Where the ceramic tube of a 36 kV vacuum interrupter meets its metal end caps, the electric field must be kept low, at 170 kV impulse. One design has to serve both ends, 24,000 pieces a year. It stands on the cap's inner floor, flat to 100 mm across; from there the ceramic joint lies 11.5 mm up at one end and 14.5 mm at the other, and the ceramic's bore is 100 mm. A floating shield about 89 mm across begins 35.5 mm above the floor at the nearer end. At the other end a moving cover 62 mm across comes to within 16.5 mm of the floor. A centring plate 86.5 mm across and 1.5 mm thick lies on one of the floors.

The shield must reach past the higher joint and show the field no sharp edge. It is a ring 88 mm across and 24 mm high, so its lip stands 9.5 mm beyond that joint and 11.5 mm short of the floating shield. It keeps 6 mm from the ceramic.

The lip turns inward over a 4 mm outside radius and ends at a 76 mm bore. That leaves 7 mm round the moving cover, and the cut edge faces away from the ceramic.

It is drawn and pierced from 1 mm 304L, then deburred. The foot flange fills the flat floor at 100 mm and gives a wide brazing face. The bend above it leaves a flared foot that drops over the centring plate.

The part in build123d (millimetres):

```python
"""End shield. A flanged ring whose lip curls inward, away from the ceramic."""

from build123d import *

CAP_D = 107
CAP_T = 1.5
BEND_R = 2  # inside radius of drawn corners
SHIELD_T = 1
END_D, END_H, END_LIP_R, END_BORE = 88, 24, 4, 76
END_FLANGE_D = CAP_D - 2 * (CAP_T + BEND_R)


def corners(sketch, *points):
    """The corners of a sketch at these points."""
    return [sketch.vertices().sort_by_distance((x, y, 0))[0] for x, y in points]


r, t, lip = END_D / 2, SHIELD_T, (END_D / 2 - END_LIP_R, END_H - END_LIP_R)
with BuildPart() as shield:
    with BuildSketch(Plane.XZ) as section:
        with Locations(lip):
            Circle(END_LIP_R)
            Circle(END_LIP_R - t, mode=Mode.SUBTRACT)
        Rectangle(r, lip[1], align=Align.MIN, mode=Mode.SUBTRACT)
        Polygon((r - t, 0), (END_FLANGE_D / 2, 0), (END_FLANGE_D / 2, t), (r, t), (r, lip[1]), (r - t, lip[1]), align=None)
        fillet(corners(section, (r, t)), BEND_R)
        fillet(corners(section, (r - t, 0)), BEND_R + t)
    revolve()
    Hole(END_BORE / 2)

result = shield.part
```
